On the back of the aircraft a narrow strip shows six charge lights, and the power button sits at its front end. Please design strip and button.

Datum: midplane x 0, y aft, z up. The deck is 1.15 thick and crowned, with its top at z 57.3 at y −4, z 60.4 at y 26 and z 62.3 at y 57.5. Its opening is a 9.4 mm circle at y −4 that runs into a slot 3.4 wide, ending in a point at y 57.6. The strip is fitted from below and must lie flush.

A switch under the button has its key's top at z 53.3. It needs 1.6 N and moves 0.2. It must not be held down by tolerances. Light pipes of 1.4 mm come up from below at y 21.4 and every 5.8 aft of it.

Users press it with a fingertip, a few times a day. 60,000 a year.

One ABS moulding serves as strip, button and spring. From y 13 aft, a flange 5.8 mm wide is cemented under the deck. Ahead of that the strip is free, so the button at y −4 hangs on a 17 mm cantilever and needs no separate spring or guide.

The free part is 3.2 wide and 2.2 deep. A plunger under the button ends 0.3 mm above the switch, so tolerances don't hold it down, and a press moves the button by 0.5 mm. Bending takes 3 × 2,300 × 2.84 × 0.5 / 17³ = 2 N, and with the switch 3.6 N in all. The root sees about 13 MPa, which ABS bears for short presses.

The button is 8.4 mm across, with 0.5 mm of gap round it for the tilt. Six 1.6 mm holes take the 1.4 mm pipes with play for the scatter along the row. A power mark is sunk 0.2 mm into the button.

CAD program (build123d, mm):

```python
"""Button strip. The power button is the free end of the strip, which is cemented under the deck by its flange."""

import math
from functools import cache
from build123d import *

DRAFT = 1.0
SKIN = 1.15  # thickness of the deck
CROWN_AXIS = -65  # the deck is turned about a fore-and-aft axis at this height
DECK = [(-91, 36.8), (-85, 40.8), (-78, 44), (-65, 47.3), (-52, 50.1), (-39, 52.6), (-26, 54.7), (-13, 56.4), (6, 58.3), (26, 60.4), (46, 62), (68, 62.6)]
BUTTON_Y = -4
BUTTON_D = 8.4
STRIP_WIDTH, STRIP_END, STRIP_ROOT, STRIP_DEPTH = 3.2, 57.5, 13, 2.2
DOTS = [21.4 + 5.8 * k for k in range(6)]
DOT_D = 1.6
LIGHT_BOARD = (19, 63, 0.8)
LIGHT_AT = (0, 22.5, 50)
SWITCH_HEIGHT = 2.5
BUTTON_PLAY = 0.3
SWITCH_TOP = LIGHT_AT[2] + LIGHT_BOARD[2] + SWITCH_HEIGHT


def both(points):
    """Points of the left side with their twins on the right; a half outline becomes a whole one."""
    return [*points, *((-p[0], *p[1:]) for p in reversed(points))]


def inset(points, by):
    """An outline moved inward, with sharp corners."""
    turn = math.copysign(1, sum(a[0] * b[1] - a[1] * b[0] for a, b in zip(points, [*points[1:], points[0]])))
    out = []
    for a, b, c in zip([points[-1], *points], points, [*points[1:], points[0]]):
        u, v = (Vector(b) - Vector(a)).normalized(), (Vector(c) - Vector(b)).normalized()
        shift = Vector(-u.Y - v.Y, u.X + v.X) * (turn * by / (1 + u.dot(v)))
        out.append((b[0] + shift.X, b[1] + shift.Y))
    return out


def oblong(x0, x1, y0, y1):
    return [(x0, y0), (x1, y0), (x1, y1), (x0, y1)]


def prism(points, z0, z1, draft=DRAFT, on=Plane.XY, at=None):
    """A drafted prism that narrows from z0 toward z1. The outline holds at z0, or at the height given."""
    slope = math.tan(math.radians(draft)) * math.copysign(1, z1 - z0)
    rings = [[(*p, z) for p in inset(points, slope * (z - (z0 if at is None else at)))] for z in (z0, z1)]
    return Solid.make_loft([Wire.make_polygon([on.from_local_coords(p) for p in ring]) for ring in rings], ruled=True)


def slab(x0, x1, y0, y1, z0, z1, draft=0):
    return prism(oblong(x0, x1, y0, y1), z0, z1, draft)


def post(x, y, z0, z1, d, draft=0.8, on=Plane.XY):
    """A drafted boss from its root z0 to its tip z1, or a cored hole from its mouth to its floor; d holds at z1."""
    foot = Plane(on.from_local_coords((x, y, z0)), z_dir=on.z_dir * math.copysign(1, z1 - z0))
    if not draft:
        return Solid.make_cylinder(d / 2, abs(z1 - z0), foot)
    return Solid.make_cone(d / 2 + abs(z1 - z0) * math.tan(math.radians(draft)), d / 2, abs(z1 - z0), foot)


def hole(x, y, z0, z1, d, on=Plane.XY):
    return post(x, y, z0, z1, d, 0, on)


@cache
def deck(wall=0):
    """All that lies under the crowned deck."""
    slopes = [(b[1] - a[1]) / (b[0] - a[0]) for a, b in zip([DECK[0], *DECK], [*DECK[1:], DECK[-1]])]
    line = [Vector(0, y, z - wall * math.hypot(1, s)) for (y, z), s in zip(DECK, slopes)]
    low = [line[-1], Vector(0, line[-1].Y, 0), Vector(0, line[0].Y, 0), line[0]]
    profile = Face(Wire([Edge.make_spline(line), *(Edge.make_line(a, b) for a, b in zip(low, low[1:]))]))
    axis = Axis((0, 0, CROWN_AXIS), (0, 1, 0))
    return Solid.revolve(profile.rotate(axis, -32), 64, axis)


def strip_outline(gap, button_gap, z0, z1):
    w = STRIP_WIDTH / 2 + gap
    strip = prism(both([(w, BUTTON_Y), (w, STRIP_END - 6), (0.5 + gap, STRIP_END + gap)]), z0, z1, 0)
    neck = slab(-STRIP_WIDTH / 2 - button_gap, STRIP_WIDTH / 2 + button_gap, BUTTON_Y, BUTTON_Y + BUTTON_D / 2 + 1.5, z0, z1)
    return strip.fuse(neck, hole(0, BUTTON_Y, z0, z1, BUTTON_D + 2 * button_gap))


flange = slab(-STRIP_WIDTH / 2 - 1.3, STRIP_WIDTH / 2 + 1.3, STRIP_ROOT, STRIP_END + 1.5, 52, 66)
with BuildPart() as part:
    add(strip_outline(0, 0, 52, 66) & deck())
    add(flange & deck(SKIN + 0.02))
    add(deck(STRIP_DEPTH), mode=Mode.SUBTRACT)
    add(post(0, BUTTON_Y, 56, SWITCH_TOP + BUTTON_PLAY, 2))  # plunger
    add([hole(0, y, 52, 66, DOT_D) for y in DOTS], mode=Mode.SUBTRACT)
    # The ring and bar sunk into the button
    ring = hole(0, BUTTON_Y, 52, 66, 5).cut(hole(0, BUTTON_Y, 52, 66, 3.9), slab(-1.1, 1.1, BUTTON_Y, BUTTON_Y + 4, 52, 66))
    add([mark.cut(deck(0.2)) for mark in (ring, slab(-0.3, 0.3, BUTTON_Y - 0.2, BUTTON_Y + 3.2, 52, 66))], mode=Mode.SUBTRACT)

result = part.part
```
